Upper case half of a bench instrument; it carries the front deck and screen. Datum: bench under the middle, x right, y back, z up, mm.

- Base rim: oval 251 × 410, z 49 in front to 70 behind; outer lip 1.35 thick, step inside it 2.2 deep. 3.5 mm screws from below at (±70, −149, 51), (±105, −28, 76), (±82, 122, 80).
- Deck foot: oval 211 wide, from y −199.5, z 52.5 to y 19, z 114.5. 2.9 mm screws, square to the screen, at (±52, −157, 62), (±74, −49, 93).
- Screen: 28° from level; flat back 107 × 63 centred on (0, 77, 138), same screws at (±22, 97, 149). It presses with 65 N near its upper edge.
- USB-A socket facing left at (−99, 22, 91), for sticks 20 × 9; its board hangs on 2.9 mm screws at (−82, 8) and (−82, 36), z 88.

Wiped with ethanol. 1,000 a year.

The shell joins four neighbours at different angles, so it is one PC-ABS injection moulding with 3 mm walls, thinning to 2.4 mm at the back of the roof, parted at the rim and across the deck opening. One slide forms the socket hole.

A tongue drops 2 mm behind the base's lip with 0.3 mm side play. The deck rests on a ledge 10 mm wide. Under the screen the roof rises in a hollow pedestal, 70 × 98 mm with 2.5 mm walls, which takes the 65 N straight into the dome.

The deck and screen screws lean 28° while the mould opens vertically. Their holes are therefore upright slots, 3.3 × 4.6 mm: a 2.9 mm screw needs 2.9 × cos 28° + 2.5 × sin 28° = 3.7 mm to pass a 2.5 mm floor, and the rest is play.

The stick's recess is 22.5 mm wide, and its floor falls 2° outwards so that wiping liquid runs off. Cored bosses take the case and board screws.

CAD program (build123d, mm):

```python
"""Shell."""

import math
from build123d import *

WALL, THIN, DRAFT = 3, 2.5, 1
CORNER_R, ROOT_R = WALL / 2, WALL / 4  # inside corners between moulded walls, and roots of bosses
RIM = (125.5, -205, 49, 205, 70, 0.63)
SEAM = (105.5, -199.5, 52.5, 19, 114.5, 0.56)
DOME = [RIM, (124.5, -204.5, 50.5, 201, 101, 0.61), (118, -202.5, 52, 135, 128, 0.625), SEAM]
LEDGE = 10
CASE_SCREWS = [(s * x, y, z) for x, y, z in ((70, -149, 51), (105, -28, 76), (82, 122, 80)) for s in (-1, 1)]
DECK_SCREWS = [(s * x, y) for x, y in ((52, -70), (74, 42)) for s in (-1, 1)]  # on the seam's plane
RECESS_AT, RECESS_W, RECESS_R = (-99, 22, 85.5), 22.5, 1.2  # foot of the socket recess's back wall
SCREEN = Plane((0, 1, 119.5)).rotated((28, 0, 0))  # origin: lower edge of the glass
SLAB_T = 12
BULGE = (120, 76, 7)
PEDESTAL, PEDESTAL_Y, PEDESTAL_SCREWS = (70, 98), 59, [(-22, 99), (22, 99)]  # the shell rises under the screen and bears it
PCB = 1.6  # thickness of the USB board
USB_AT = (RECESS_AT[0] + 20, RECESS_AT[1], 86)
USB_HOLES = [(-3, -14), (-3, 14)]
USB_Z = USB_AT[2] + PCB + 3.6
Z = Vector(0, 0, 1)
LEAN = SCREEN.z_dir


def plane_of(row):
    _, y0, z0, y1, z1, _ = row
    return Plane((0, (y0 + y1) / 2, (z0 + z1) / 2), (1, 0, 0), (0, z0 - z1, y1 - y0))


def inset(row, by, down=0, way=None):
    """The row made smaller all round, and lowered square to its plane or against way."""
    half, y0, z0, y1, z1, full = row
    step, drop = plane_of(row).y_dir * by, (way or plane_of(row).z_dir) * down
    return half - by, y0 + step.Y - drop.Y, z0 + step.Z - drop.Z, y1 - step.Y - drop.Y, z1 - step.Z - drop.Z, full


def shortened(rows, share):
    """The run through rows, less a share of it at the start."""
    return rows and shortened([tuple(u + (v - u) * share for u, v in zip(a, b)) for a, b in zip(rows, rows[1:])], share) + rows[-1:]


def skin(*runs, ring=False):
    """A solid through rows: straight from one to the next, curved along a list of them. A ring closes on itself."""
    def quarter(row, i, j):
        at, k = plane_of(row), row[5]
        a, b = at.x_dir * row[0] * i, (Vector(0, *row[3:5]) - at.origin) * j
        return [at.origin + v for v in (a, a + b * k, a * k + b, b)]

    runs, sides = [r if isinstance(r, list) else [r] for r in runs], [(1, 1), (-1, 1), (-1, -1), (1, -1)]
    bands = [r for r in runs if len(r) > 1] + [[a[-1], b[0]] for a, b in zip(runs, runs[1:] + runs[:ring]) if a[-1] != b[0]]
    faces = [Face.make_bezier_surface([quarter(row, *side) for row in band]) for band in bands for side in sides]
    if not ring:
        faces += [Face(Wire([Edge.make_bezier(*quarter(row, *side)) for side in sides])) for row in (runs[0][0], runs[-1][-1])]
    return Solid(Shell(faces))


def dome(depth):
    return [inset(row, depth * by, depth * down) for row, (by, down) in zip(DOME, ((1, 0), (1, 0.25), (0.75, 0.9), (0.6, THIN / WALL)))]


def post(at, d, length, draft=DRAFT):
    """A drafted pin that widens from the plane at along its normal."""
    return Solid.make_cone(d / 2, d / 2 + length * math.tan(math.radians(draft)), length, at)


def boss(at, screw, length):
    """A cored boss for a thread-forming screw, its end on the plane at."""
    return post(at, 2.1 * screw, length, 0.75) - post(at, 0.8 * screw, length, -0.5)


def dimple(seat, ledge, floor=THIN):
    """A sunk screw seat on a ledge, its flanks open enough for either pull: the lump, and its hollow."""
    return split(post(seat.offset(-floor), 10.4, 10, 33), ledge, Keep.BOTTOM, Mode.PRIVATE), post(seat, 7.6, 8, 33)


def blend(piece, shapes, radius, mode=Mode.ADD):
    """Adds or cuts shapes, and rounds the edges along which they meet the piece, except in screw holes."""
    add(shapes, mode=mode)
    fillet([edge for loop in Wire.combine(piece.edges(Select.NEW)) if loop.length > 12 for edge in loop.edges()], radius)


def level(x, y, z, way=1):
    return Plane((x, y, z), (1, 0, 0), (0, 0, way))


DECK_SEATS = [Plane(plane_of(SEAM).from_local_coords((x, y, -2)), (1, 0, 0), LEAN) for x, y in DECK_SCREWS]
BULGE_FACE = SCREEN.offset(-SLAB_T - BULGE[2])
SHELL_SEATS = DECK_SEATS + [Plane(BULGE_FACE.from_local_coords(at), (1, 0, 0), LEAN) for at in PEDESTAL_SCREWS]


def socket_recess(grow):
    with BuildPart(mode=Mode.PRIVATE) as recess:
        with BuildSketch(Plane(RECESS_AT).rotated((0, -2, 0)).offset(-grow)), Locations((grow, 0)):
            Rectangle(32, RECESS_W + 2 * grow, align=(Align.MAX, Align.CENTER))
        extrude(amount=30, taper=-4)
        fillet(recess.edges(), RECESS_R + grow)
    return recess.part


def pedestal(less):
    with BuildPart(mode=Mode.PRIVATE) as wedge:
        with BuildSketch(BULGE_FACE.offset(-less)), Locations((0, PEDESTAL_Y)):
            RectangleRounded(PEDESTAL[0] - 2 * less, PEDESTAL[1] - 2 * less, 10 - less)
        extrude(amount=-54, taper=-4)
        fillet(wedge.faces().sort_by(Axis(SCREEN.origin, LEAN))[-1].edges(), CORNER_R + THIN - less)
    return wedge.part


def socket_hole():
    """Passes a USB-A plug, 12 x 4.5."""
    return Solid.make_box(80, 14, 6.6, Plane((RECESS_AT[0] - 76, RECESS_AT[1] - 7, USB_Z - 3.3)))


lip = [inset(RIM, 2.9, 2, Z), inset(RIM, 1.75, 2, Z), inset(RIM, 1.65)]
ledge, corner, vault = inset(SEAM, LEDGE, THIN, Z), dome(WALL)[-1], shortened(dome(WALL)[::-1], 0.05)
cove = [shortened([corner, ledge], 0.2)[0], corner, vault[0]]  # rounds the corner under the ledge
wall = skin(DOME, inset(SEAM, LEDGE), ledge, cove, vault, *lip, ring=True)
inside = skin(inset(RIM, WALL / 2, 10, Z), dome(WALL / 2), inset(SEAM, LEDGE / 2, 0.2))
lumps, hollows = zip(*[dimple(seat, plane_of(SEAM).offset(-0.3)) for seat in DECK_SEATS])
lining, recess, wedge, hollow = socket_recess(2), socket_recess(0), pedestal(0) - inside, pedestal(THIN)
bosses = [boss(level(*at), 3.5, 35) for at in CASE_SCREWS] + [boss(level(USB_AT[0] + x, USB_AT[1] + y, USB_AT[2] + PCB), 2.9, 35) for x, y in USB_HOLES]
with BuildPart() as shell:
    with BuildSketch():  # tabs that carry the front bosses and the deck's seats
        for x, y, _ in CASE_SCREWS[:2] + [tuple(seat.origin) for seat in DECK_SEATS]:
            with Locations((x + math.copysign(20, x), y)):
                SlotCenterToCenter(40, 13)
    tabs = extrude(amount=130, mode=Mode.PRIVATE)
    add(split(tabs, plane_of(SEAM).offset(-3.6), mode=Mode.PRIVATE))
    add(inside, mode=Mode.INTERSECT)
    add([wall, *lumps])
    blend(shell, [wedge, lining & inside], CORNER_R)
    blend(shell, [pin & inside for pin in bosses], ROOT_R)
    blend(shell, hollow, CORNER_R + THIN, Mode.SUBTRACT)
    add([recess, socket_hole(), *hollows], mode=Mode.SUBTRACT)
    with BuildSketch(*[level(*seat.offset(-THIN / 2).origin) for seat in SHELL_SEATS]):
        SlotOverall(4.6, 3.3, rotation=90)
    extrude(amount=4, both=True, mode=Mode.SUBTRACT)

result = shell.part
```
